Sixty times a year we need the piece that carries a balancing machine's motor and lets it shift to tension the belt.

Take x from the motor's axis toward the driven spindle, y across, and heights from the rails. Two rails, 200 mm long, lie at y 88 to 135 on both sides, with M10 threads at x ±70, y ±118. The motor stands shaft down, 17 kg, with an IEC 90 B5 flange: 200 mm across, spigot 130 x 3.5, four M10 bolts on 165 at 45°. Its flange must seat at height 15, which brings the pulleys level. The motor's pulley is 100 mm across.

Travel is 12 mm each way. A fixed lug at x -145 to -130 guides an M8 x 55 screw with a 1.6 mm washer, at height 7.5, which draws the motor away from the spindle. The belt pulls with an estimated 500 N, 21 mm below the rails' top. Dusty workshop, 5 to 40 °C.

A flat steel plate does this job: 15 mm of S235, as the flange's height asks, and 220 x 270 mm, so that it covers both rails to their outer edges. Plasma cuts the outline. The spigot's seat and the slots are milled, because they place the motor, and the plate is blackened.

The bore of 130.04 mm centres the spigot. It also lets the 100 mm pulley through, so the motor lifts out with its pulley on. Four M10 threads take the motor's bolts from above.

The four slots are 11 mm wide with 24 mm between end centres, which gives the 12 mm each way. They lie outside the motor's flange, where a spanner reaches their bolts.

The M8 thread in the end is 32 mm deep. The screw enters it by 55 - 1.6 - 35 = 18.4 mm at mid-travel and 30.4 at full tension, so it never bottoms.

The model, in CadQuery:

```python
"""Motor slide."""

import cadquery as cq

PITCH = {3: 0.5, 4: 0.7, 5: 0.8, 6: 1, 8: 1.25, 10: 1.5, 12: 1.75, 16: 2}  # ISO 261 coarse
CLEAR = {3: 3.4, 4: 4.5, 5: 5.5, 6: 6.6, 8: 9, 10: 11, 12: 13.5}  # ISO 273 medium
POINT = 0.3  # height of a 118 degree drill point, in diameters

MOTOR_SPIGOT = 130
SLIDE_L, SLIDE_W, SLIDE_T, TAKE_UP = 220, 270, 15, 12
DRAW_TAP = 32


def tap(origin, d, depth):
    """Blind tapped hole along x; the core drill goes three pitches further."""
    pitch = PITCH[d]
    core, end = (d - pitch) / 2, depth + 3 * pitch
    return (
        cq.Workplane("XY", origin=origin)
        .polyline([(0, 0), (0, d / 2), (depth, d / 2), (depth, core), (end, core), (end + 2 * POINT * core, 0)])
        .close()
        .revolve(360, (0, 0, 0), (1, 0, 0))
    )


slide = (
    cq.Workplane("XY")
    .box(SLIDE_L, SLIDE_W, SLIDE_T, centered=(True, True, False))
    .edges("|Z")
    .fillet(10)
    .faces(">Z")
    .workplane(origin=(0, 0, SLIDE_T))
    .tag("top")
    .hole(MOTOR_SPIGOT + 0.04)
    .workplaneFromTagged("top")
    .polarArray(165 / 2, 45, 360, 4)
    .hole(10)
    .workplaneFromTagged("top")
    .rarray(140, 236, 2, 2)
    .slot2D(2 * TAKE_UP + CLEAR[10], CLEAR[10])
    .cutThruAll()
    .cut(tap((-SLIDE_L / 2, 0, SLIDE_T / 2), 8, DRAW_TAP))
)

result = slide
```
